- One sheet of the iron core in a three-phase outrunner for a palm-sized drone.
- The core slides onto an aluminium tube 3.9 mm across, with a flat 1.8 mm from the axis, and is bonded there. The tube offers 2.4 mm of length.
- Twelve magnets turn round the core, their inner faces on an 8.3 mm circle.
- Each tooth takes 12 turns of 0.15 mm enamelled wire over a 0.08 mm epoxy coat. The wire enters between the tooth tips.
- Torque up to 3 mN·m; the field alternates at up to 4 kHz at 40,000 rpm.
- Needed: 1,200,000 a year, 24 to each drone.

At 4 kHz solid iron would overheat, so the core is a stack of thin sheets. I stamp them from 0.35 mm electrical steel. Six make 2.1 mm; a seventh would bring 2.45, more than the tube's 2.4.

Nine teeth suit three phases and twelve magnets. The outside is 8 mm across, which leaves an air gap of 0.15 mm. Each tooth is 0.8 wide. Its flux splits two ways in the yoke, so the yoke needs about half that width, and it has 0.39 mm at its thinnest. That is also still wider than the sheet is thick, which the punch needs.

Pole shoes spread toward the magnets and keep the wire in, with slots between them for winding, 0.56 mm at the narrowest. The slot corners are rounded to 0.18 mm, so that the epoxy doesn't thin out there. The bore is 3.94 mm with a matching flat: 0.02 mm of glue all round. The flat sets each sheet roughly, but in that play a centred sheet can still turn 1.6° each way. That is 0.11 mm at the tooth tips, more than the epoxy is thick. So blades 0.54 mm thick stand in three of the slots and line the teeth up until the glue has set.

The part in CadQuery (millimetres):

```python
"""Stator lamination."""

import math
import cadquery as cq

TUBE_D = 3.9
TUBE_FLAT = 1.8  # from the axis; it keys every lamination
STATOR_D = 8
TEETH = 9
SHEET = 0.35
YOKE_R, TOOTH_W, SHOE_R, SLOT_MOUTH, TOOTH_ROUND = 2.4, 0.8, 3.55, 0.6, 0.18
GLUE = 0.04


def polar(radius, degrees, centre=(0, 0)):
    return (centre[0] + radius * math.cos(math.radians(degrees)), centre[1] + radius * math.sin(math.radians(degrees)))


def lamination_outline():
    """Nine teeth with pole shoes round the yoke: x, y and the corner's radius."""
    corners = []
    for k in range(TEETH):
        tooth = cq.Location((0, 0, 0), (0, 0, 1), 360 * k / TEETH)
        mouth = 180 / TEETH - math.degrees(SLOT_MOUTH / STATOR_D)
        half = [(math.sqrt(YOKE_R ** 2 - TOOTH_W ** 2 / 4), TOOTH_W / 2, TOOTH_ROUND), (SHOE_R, TOOTH_W / 2, TOOTH_ROUND), (*polar(SHOE_R + 0.05, mouth), TOOTH_ROUND),
                (*polar(STATOR_D / 2 + 0.01, mouth), TOOTH_ROUND), (*polar(STATOR_D / 2 + 0.01, mouth / 3), STATOR_D / 2 - 1)]
        for x, y, radius in [(x, -y, radius) for x, y, radius in half] + half[::-1]:
            at = (tooth * cq.Location((x, y, 0))).toTuple()[0]
            corners.append((at[0], at[1], radius))
    return corners


def stator_sheet():
    corners = lamination_outline()
    teeth = cq.Workplane("XY").polyline([corner[:2] for corner in corners]).close().extrude(SHEET)
    for radius in (TOOTH_ROUND, STATOR_D / 2 - 1):
        places = [cq.Vector(x, y, SHEET / 2) for x, y, r in corners if r == radius]
        teeth = (
            teeth.edges("|Z")
            .filter(lambda e: any((e.Center() - place).Length < 1e-3 for place in places))
            .fillet(radius)
        )
    return teeth


bore_r = (TUBE_D + GLUE) / 2
flat = TUBE_FLAT + GLUE / 2
half_flat = math.sqrt(bore_r ** 2 - flat ** 2)
bore = (
    cq.Workplane("XY")
    .moveTo(flat, half_flat)
    .threePointArc((-bore_r, 0), (flat, -half_flat))
    .close()
    .extrude(SHEET)
)

result = stator_sheet().cut(bore)
```
